A desktop robot arm turns on a 25 × 37 × 7 mm ball bearing, and this fixed piece joins the bearing's inner ring (28.8 mm outside, with the outer ring starting at 29.3 mm) to the base servo's disc horn. Measured up from the bearing's lower face, the horn's outer face lies at 4 mm and the servo's boss starts at 11.4 mm; the horn is 21 mm across with four M3 threads on a 14 mm circle, and its centre screw, with a 5.7 mm head, goes in from below after assembly. A flat washer under the bearing is drawn up by four M3 studs that pass through this piece into the horn, and the joint sees 1.08 N m at stall and about 1 N m of tipping, or 2.5 N m with the arm blocked, indoors, in 1,000 arms a year.

The piece has to hold the inner ring, centre the horn and let the studs through, all round one axis, so it is turned from 6061-T6 bar and then drilled.

- **Seat:** 25.01 mm, a light press in the bearing.
- **Rim:** 28.5 mm across and 1.5 mm thick. It rests on the inner ring and stays off the outer one.
- **Pinch:** the body below the rim is 6.8 mm long in a 7 mm bearing. At full width the washer therefore meets the ring 0.2 mm before the hub, and the studs clamp the ring. A bearing of the normal class may be 0.12 mm narrower, which still leaves 0.08 mm of pinch. With a 6.9 mm body the washer would meet the hub first at 6.88 mm, and the ring would have 0.02 mm of play and only its press fit to hold it.
- **Pocket:** 21.2 mm bore, 0.1 mm clear of the horn all round. Its floor is 3.8 mm thick, which with the 0.2 mm gap puts the horn at 4 mm.
- **Holes:** four of 3.2 mm for the studs, and one of 7 mm that passes the centre screw's head.

The wall round the pocket is still 1.9 mm thick.

CAD program (FreeCAD, mm):

```python
"""Turntable hub. Its lower end is z = 0, 0.2 mm above the bearing's lower face."""

from math import cos, radians, sin

import FreeCAD as App
import Part
from FreeCAD import Vector

SPARE_D = 3.2  # close holes for the M3 studs
LEAD_IN = 0.3
HORN_CIRCLE = 14
HORN_HOLES = [(HORN_CIRCLE / 2 * cos(radians(a)), HORN_CIRCLE / 2 * sin(radians(a))) for a in (45, 135, 225, 315)]
TURN_BORE = 25
TURN_W = 7
HUB_RIM_D, HUB_RIM_T, HUB_BORE, HUB_FLOOR, HUB_PINCH, HUB_HOLE = 28.5, 1.5, 21.2, 3.8, 0.2, 7  # the bearing may be 0.12 under width
HUB_SEAT_D = TURN_BORE + 0.01  # k5 in the bearing


def turned(*profile):
    """A round piece from its half section (radius, z)."""
    points = [Vector(r, 0, z) for r, z in profile]
    face = Part.Face(Part.makePolygon(points + points[:1]))
    return face.revolve(Vector(0, 0, 0), Vector(0, 0, 1), 360)


def make_turntable_hub():
    seat, rim, bore, neck = HUB_SEAT_D / 2, HUB_RIM_D / 2, HUB_BORE / 2, TURN_W - HUB_PINCH
    top = neck + HUB_RIM_T
    hub = turned((HUB_HOLE / 2, 0), (seat - LEAD_IN, 0), (seat, LEAD_IN), (seat, neck), (rim, neck), (rim, top), (bore + LEAD_IN, top),
                 (bore, top - LEAD_IN), (bore, HUB_FLOOR), (HUB_HOLE / 2, HUB_FLOOR))
    return hub.cut([Part.makeCylinder(SPARE_D / 2, HUB_FLOOR, Vector(x, y, 0)) for x, y in HORN_HOLES])


result = make_turntable_hub()
Part.show(result)
```
